- Clamps the outer ring of a motor's front bearing against its seat, so that the shaft can't shift endways under 490 N.
- Datum: the bearing's rear face. The bearing is 80 mm outside; its outer ring's face begins at 69.8 mm, and seal and inner ring turn or lie inside that.
- The casting round the bearing ends 0.2 mm short of the datum.
- Three M5 screws come through the casting from the front, 45 mm from the axis and 120° apart. They end 5 mm behind the datum and are tightened to 2 N m.
- A rotating ring of 92 mm diameter begins 7 mm behind the datum. A fixed bore of 102.4 mm surrounds the space.
- No access from behind once assembled.
- The shop's press gives 45 t. 3,000 pieces a year.

Since nobody can reach a nut behind it, the ring itself carries the threads. Steel S235, 5 mm thick, gives the M5 screws one diameter of thread and ends flush with their tips, 2 mm short of the rotating ring.

Blanking it would take 540 mm x 5 x 350 MPa = 945 kN, or 96 t, twice what the press has. It is therefore laser-cut from plate, drilled and tapped in a jig, and zinc plated.

The bore is 72, so it presses only on the bearing's outer ring and clears the seal. The outside is 100, which leaves 2.5 mm beyond the threads and 1.2 to the surrounding bore. Because the bearing stands 0.2 proud, the ring bears on it and not on the casting. At 2 N m each screw pulls about 2 kN, so 6 kN of clamp stands against 490 N.

CAD program (FreeCAD, mm):

```python
"""Bearing retainer."""

import math
import FreeCAD as App
import Part
from FreeCAD import Vector

RETAINER_D = 100
RETAINER_BORE = 72
RETAINER_T = 5
RETAINER_SCREW_R = 45


def spun(x, y, angle):
    a = math.radians(angle)
    return x * math.cos(a) - y * math.sin(a), x * math.sin(a) + y * math.cos(a)


RETAINER_SCREWS = [spun(RETAINER_SCREW_R, 0, 30 + 120 * k) for k in range(3)]

retainer = Part.makeCylinder(RETAINER_D / 2, RETAINER_T)
retainer = retainer.cut(Part.makeCylinder(RETAINER_BORE / 2, RETAINER_T + 2, Vector(0, 0, -1)))
for x, y in RETAINER_SCREWS:
    retainer = retainer.cut(Part.makeCylinder(5 / 2, RETAINER_T + 2, Vector(x, y, -1)))

result = retainer
Part.show(result)
```
